A soldering oven on castors carries its chamber and hood on beams above a base plate. This part holds up one end of a beam, in one corner of the cabinet.

- It stands on the flat base plate. The underside of the beam lies 701 mm above that plate.
- The beam is a 40 mm square tube and ends flush with the inner face of the side wall. The part stands against that face too.
- A castor bolt rises from the base plate with its axis 56 mm in from the side wall and 12 mm to one side of the beam's middle. Its head measures 15 mm across the corners.
- Chamber, hood and what hangs from them weigh about 150 kg. On an uneven floor two diagonal corners may carry it all: 740 N each.
- Indoor use, in a clean workshop.
- Four per machine, 120 a year.

A straight prop between two flat faces needs no more than a sawn length of tube. I take 40 x 40 x 2 mm square tube in S235, cut to 701 mm and welded at both ends. It is as wide as the beam above, so the weld can run along flush faces.

Strength doesn't set the section: 740 N on the 284 mm² left at the vent hole gives 2.6 MPa. Space limits it from above. With its outer face on the side wall, a 50 mm tube would run into the head of the castor bolt; the 40 mm tube clears it by 8.5 mm.

Base plate and beam close the tube's ends. A 5 mm hole through one wall, halfway up, lets the air out as welding and the coating oven heat it. Otherwise it would blow through the last of the weld. Each post must be turned so that its hole faces away from the side wall, which would cover it. The post is coated together with the cabinet.

CAD program (CadQuery, mm):

```python
"""Post."""

import cadquery as cq

UNDERSIDE = 128
BASE_T = 6
FLOOR = UNDERSIDE + BASE_T
TUBE = 40
TUBE_WALL = 2
TUBE_R = 4
BEAM_Z = 855
POST_L = BEAM_Z - TUBE / 2 - FLOOR


def box_tube(length):
    """Frame tube along x, about its middle."""
    bore = TUBE - 2 * TUBE_WALL
    outside = cq.Workplane("XY").box(length, TUBE, TUBE).edges("|X").fillet(TUBE_R)
    inside = cq.Workplane("XY").box(length, bore, bore).edges("|X").fillet(TUBE_R - TUBE_WALL)
    return outside.cut(inside)


# a tube that is welded shut breathes through a hole
vent = cq.Workplane("XY", origin=(0, 0, -TUBE / 2)).circle(5 / 2).extrude(TUBE / 2)

result = box_tube(POST_L).cut(vent)
```
